When the handle of a cabinet door is turned, a flat cam swings behind the door frame. It needs something to bear on, so that it pulls the door against its rubber seal.

- Datum: the lock's spindle, and the inner face of the frame's 2 mm sheet.
- The cam is 22 mm wide, reaches 90 mm from the spindle and turns through 90°. When locked it lies level, with its bearing face 6.4 mm behind the sheet.
- The sheet is flat from 74 mm outward. On the narrowest frame, 24 mm of flat width is free.
- The sponge seal is 12 mm thick and must be squeezed to 8.
- On one door the cam arrives from below, on two from above.
- Suction in gusts of 20 m/s adds about 160 N at the lock's edge.
- The door must not work loose, and turning the handle should stay easy.
- Outdoors, −30 to +40 °C. 900 a year.

The cam has to draw the door in by 12 − 8 = 4 mm and then rest. A wedge with a flat top does that.

- **Ramp.** It rises from 1 to 6.4 mm over 52 mm. The rise of 5.4 mm covers the seal's 4. The slope is 5.9°, which is gentle on the hand.
- **Rest.** The top is flat for 6 mm. The locked cam lies there, so the seal's push has no slope on which to turn it back.
- **Two ramps.** The cam comes from below on one door and from above on the others. With a ramp on each side, one part 110 mm long serves all three.
- **Width.** It is 12 mm, and lies from 74 to 86 mm from the spindle: past the frame's bend, and 4 mm short of the cam's tip.

The striker is cut on its side from 12 mm S235 plate. The laser then makes both ramps in one outline, with no milling, and the part is welded to the frame.

CAD program (build123d, mm):

```python
"""Striker. The cam climbs one of the two ramps of 6 degrees through about 26 degrees of turn, and draws the door onto the seal.

The origin lies on the inner face of the frame's sheet, level with the lock's spindle and 80 to its side; y points into the cabinet, z up.
"""

from build123d import *

RIGHT = (1, 0, 0)
BACK = (0, 1, 0)
UP = (0, 0, 1)


def about(size, middle=0):
    return middle - size / 2, middle + size / 2


T = 2  # sheet, and its inside bend radius
ROD_Y = 2.2
ROD_T = 6
CAM_Y = ROD_Y + ROD_T + 0.2
STRIKER_W, STRIKER_RAMP = 12, 55


def outline(points):
    """A sketch through corners (u, v) or (u, v, radius)."""
    with BuildSketch() as sketch:
        Polygon(*[p[:2] for p in points], align=None)
        for u, v, radius in (p for p in points if len(p) == 3):
            fillet(sketch.vertices().sort_by_distance((u, v, 0))[0], radius)
    return sketch.sketch


def prism(sketch, axis, ends, mode=Mode.ADD):
    """Extrudes a sketch between two coordinates of an axis. Its u and v are y, z (X), x, z (Y) or x, y (Z)."""
    plane, way = {"X": (Plane.YZ, RIGHT), "Y": (Plane.XZ, BACK), "Z": (Plane.XY, UP)}[axis]
    extrude(Pos(Vector(way) * min(ends)) * (plane * sketch), amount=max(ends) - min(ends), dir=way, mode=mode)


with BuildPart() as part:
    prism(outline([(0, -STRIKER_RAMP), (1, -STRIKER_RAMP), (CAM_Y - T, -3), (CAM_Y - T, 3), (1, STRIKER_RAMP), (0, STRIKER_RAMP)]), "X", about(STRIKER_W))

result = part.part
```
